- In a hose retractor on a robot's forearm, a corrugated hose of 53 mm slides to and fro by up to 740 mm. This part keeps it off the side of the sheet-metal hood, which fits over the floor's side wall from outside; that wall is only 30 mm high.
- Datum: the top of the 3 mm steel floor, the floor's rear end, and its edge where the bend to the side wall begins.
- The floor has three 9 mm holes for this part's screws, 8 mm inside that edge, at 110, 275 and 475 mm from the rear end.
- The hose's axis runs about 64 mm inside that edge, 59 to 70 mm above the floor.
- A blind rivet nut sticks through the side wall, 170 mm from the floor's rear end and 17 mm above the floor, and reaches 3.5 mm past the floor's edge. The next one is at 548 mm.
- The hose leans on the part lightly, but at every move of the wrist.
- Dry and dusty; no lubrication. 400 a year.

Sliding dry against a plastic hose for years asks for acetal. The shape can be plain, so I saw it from bar, drill it and round two of its edges.

The hose covers heights from 33 to 96 mm above the floor, so a strip 100 mm high meets it wherever it leans. It is 430 mm long and 16 thick, and stands on the flat floor with its back at the edge, clear of the bend. That leaves about 21 mm to a hose that runs straight.

Three M8 screws come up through the floor into threads 20 mm deep, with 4 mm of acetal on each side. No screw head lies on the face that the hose touches.

The rivet nut would hold the strip off the edge, so a 12 mm hole goes through at that spot.

The hose slides further than the strip is long, and its corrugations could catch on a square-sawn upright edge at the front end. So the upright edges at both ends of the hose's face have a round of 5 mm.

The model, in build123d:

```python
"""Wear strip. The hose's moving leg glides along it, clear of the hood.

x runs to the front, y inward from the side wall, z up. The floor's top lies at z = 3, its edge at y = -84 and its rear end at x = -230.
"""

import math
from collections import namedtuple
from build123d import *

LEAD_IN = 0.5
PITCH = {3: 0.5, 4: 0.7, 5: 0.8, 6: 1, 8: 1.25, 10: 1.5, 12: 1.75, 16: 2, 18: 2.5, 20: 2.5, 24: 3}


def facing(way, level, u=0, v=0):
    """The plane at that level whose normal points that way; (u, v) are the other two coordinates of its origin, in the order x, y, z."""
    k, origin = "XYZ".index(way[1]), [u, v]
    origin[k:k] = [level]
    normal = [(i == k) * (1 if way[0] == "+" else -1) for i in range(3)]
    return Plane(tuple(origin), x_dir=(0, 1, 0) if k == 0 else (1, 0, 0), z_dir=tuple(normal))


def at(way, level, u=0, v=0):
    return facing(way, level, u, v).location


def grid(us, vs):
    return [(u, v) for u in us for v in vs]


def rect(u0, u1, v0, v1):
    return [(u0, v0), (u1, v0), (u1, v1), (u0, v1)]


def outline(axis, level, corners, radius=0):
    """A closed wire across an axis: a polygon with round corners, or with radius None a spline through the points."""
    points = [facing("+" + axis, level, *corner).origin for corner in corners]
    if radius is None:
        return Wire([Edge.make_spline(points, periodic=True, parameters=list(range(len(points) + 1)))])
    if not radius:
        return Wire.make_polygon(points)
    arcs = []
    radii = radius if isinstance(radius, list) else [radius] * len(points)
    for a, b, c, radius in zip(points[-1:] + points[:-1], points, points[1:] + points[:1], radii):
        back, ahead = (a - b).normalized(), (c - b).normalized()
        half = math.acos(back.dot(ahead)) / 2
        leg, crown = radius / math.tan(half), radius / math.sin(half) - radius
        arcs.append((b + back * leg, b + (back + ahead).normalized() * crown, b + ahead * leg))
    return Wire([edge for arc, after in zip(arcs, arcs[1:] + arcs[:1])
                 for edge in (Edge.make_three_point_arc(*arc), Edge.make_line(arc[2], after[0]))])


def prism(axis, start, end, corners, radius=0):
    return Solid.extrude(Face(outline(axis, start, corners, radius)), facing("+" + axis, 0).z_dir * (end - start))


def plate(corners, radius=0, holes=(), level=0):
    """The sketch of a flat piece; holes: (diameter, places)."""
    with BuildSketch(Plane.XY.offset(level)) as flat:
        add(Face(outline("Z", 0, corners, radius)))
        for diameter, spots in holes:
            with Locations(*spots):
                Circle(diameter / 2, mode=Mode.SUBTRACT)
    return flat.sketch


def rod(place, diameter, length):
    return place * Solid.make_cylinder(diameter / 2, length)


Cut = namedtuple("Cut", "name kind way level spots size depth cored pitch", defaults=(0, 0))


def mouths(cut, lift=0):
    """The place of each hole of a feature, with z out of the metal."""
    return [(at(cut.way, cut.level, *spot) if isinstance(cut.way, str) else cut.way) * Pos(0, 0, lift) for spot in cut.spots]


def cutters(cut):
    """What one feature takes away. Kinds: face and spot (down to the level, from depth above it), pocket, seat (a bore that fits),
    groove (in a bore), drill, ream, sink (flat-bottomed), tap (blind) and nut (tapped through)."""
    if isinstance(cut.size, tuple):
        end = cut.level + cut.depth * (1 if cut.way[0] == "+" else -1) * (1 if cut.kind == "face" else -1)
        return [prism(cut.way[1], cut.level, end, [(u + du, v + dv) for u, v in cut.size[0]], cut.size[1]) for du, dv in cut.spots]
    if cut.kind in ("face", "spot"):
        return [rod(place, cut.size, cut.depth) for place in mouths(cut)]
    r, deep, point = cut.size / 2, -cut.depth, math.tan(math.radians(31 if cut.name == "mastering notch" else 20))
    profile = [(r, 0), (r, deep), (0, deep - r * point * (cut.kind == "drill"))]
    if cut.kind == "seat":
        profile = [(r + LEAD_IN, 0), (r, -LEAD_IN), (r, deep), (0, deep)]
    if cut.kind in ("tap", "ream"):
        pitch = cut.pitch or PITCH.get(cut.size)
        core, floor = (r - pitch / 2, deep - 2 * pitch) if cut.kind == "tap" else (r - 0.1, deep - 1)
        profile = [(r, 0), (r, deep), (core, deep), (core, floor), (0, floor - core * point)]
    tool = Solid.revolve(Face(Wire.make_polygon([(x, 0, z) for x, z in [(0, 0), *profile]])), 360, Axis.Z)
    return [place * tool for place in mouths(cut)]


def machine(cuts):
    """Takes the features out of the part that is being built."""
    if cuts:
        add([tool for cut in cuts for tool in cutters(cut)], mode=Mode.SUBTRACT)


TRAY_T = 3
TRAY_RIGHT = -84
BAND_AT = (-60, 318)
BAND_SCREW_Z = 20
STRIP_ENDS, STRIP_T, STRIP_HIGH = (-170, 260), 16, 100
STRIP_ROUND = 5  # at both ends of the hose's face, so that its corrugations don't catch
STRIP_SCREWS = grid([-120, 45, 245], [TRAY_RIGHT + STRIP_T / 2])
STRIP_CUTS = [Cut("screws", "tap", "-Z", TRAY_T, STRIP_SCREWS, 8, 20), Cut("room for the rivet nut", "drill", "-Y", TRAY_RIGHT, [(BAND_AT[0], BAND_SCREW_Z)], 12, STRIP_T + 1)]

with BuildPart() as strip:
    extrude(plate(rect(*STRIP_ENDS, TRAY_RIGHT, TRAY_RIGHT + STRIP_T), level=TRAY_T), STRIP_HIGH)
    fillet(strip.edges().filter_by(Axis.Z).group_by(Axis.Y)[-1], STRIP_ROUND)
    machine(STRIP_CUTS)

result = strip.part
```
